**Lead support on top of a dry 8.9 kV transformer**

- Four stand across the core and lead three insulated phase wires along it. One coil's wire also comes up beside the core at three of them.
- Datum: the core's middle line and its flat top. An earthed steel flange lies level with the top on each side, from 72 to 127 mm out, 7 mm thick and free to be tapped.
- Every wire needs 5.5 mm of room and must not shift when the core hums at 100 Hz.
- Wires along the core: at least 25 mm above the steel and 30 mm from each other.
- Upright wire: on one side only, at least 70 mm beyond the flange's edge.
- Warm, dry air; only the wires' weight.
- 120 a year.

The rail touches both earthed steel and high-voltage wire, so it is an insulator: glass-epoxy laminate, which also stands the warmth above a transformer.

A plain bar does everything. It is 20 mm wide, 40 mm high and 340 mm long. Three cross holes lie 10 mm below its top, which leaves 27 mm between them and the steel. They are 40 mm apart, so 34.5 mm remains between their edges.

The bar reaches 222 mm out on one side and 118 mm on the other. In the long end an upright hole at 207 mm keeps its edge 77 mm from the flange. Threading the wires through closed holes holds them without clips that could shake loose.

Two 6.6 mm holes, 104 mm to either side of the core's middle, take M6 screws into the flanges. They miss all the wire holes. All four rails are alike, even where some holes stay empty. The bar is sawn and drilled; no face needs milling.

The part in CadQuery (millimetres):

```python
"""Lead rail.

The origin is the middle of the bar's top face: 40 mm above the core's top, and 52 mm out from the core's middle line toward the long end, which is +y.
"""

import cadquery as cq

BOTH = (-1, 1)

CLEAR = {2.5: 2.9, 3: 3.4, 4: 4.5, 5: 5.5, 6: 6.6, 8: 9, 10: 11, 12: 13.5, 16: 17.5}  # ISO 273, medium
CORE_STEPS = ((144, 68), (112, 112), (68, 144))
CORE_T = CORE_STEPS[-1][1]
CLAMP_HOLE_Y = 32
CLAMP_GAUGE = CORE_T + 2 * CLAMP_HOLE_Y
LEAD_RAIL_SIZE, LEAD_RAIL_Y = (20, 340, 40), 52  # the secondary's leads are threaded through these
LEAD_D, LEAD_PITCH = 5.5, 40

wide, long, t = LEAD_RAIL_SIZE

rail = (
    cq.Workplane("XY", origin=(0, 0, -t))
    .box(wide, long, t, centered=(True, True, False))
    .faces(">Z")
    .workplane(origin=(0, 0, 0))
    .pushPoints([(0, s * CLAMP_GAUGE / 2 - LEAD_RAIL_Y) for s in BOTH])
    .hole(CLEAR[6])
    .faces(">Z")
    .workplane(origin=(0, 0, 0))
    .pushPoints([(0, long / 2 - 15)])
    .hole(LEAD_D)
    .faces(">X")
    .workplane(origin=(0, 0, -10))
    .pushPoints([(k * LEAD_PITCH - LEAD_RAIL_Y, 0) for k in (-1, 0, 1)])
    .hole(LEAD_D)
)

result = rail
```
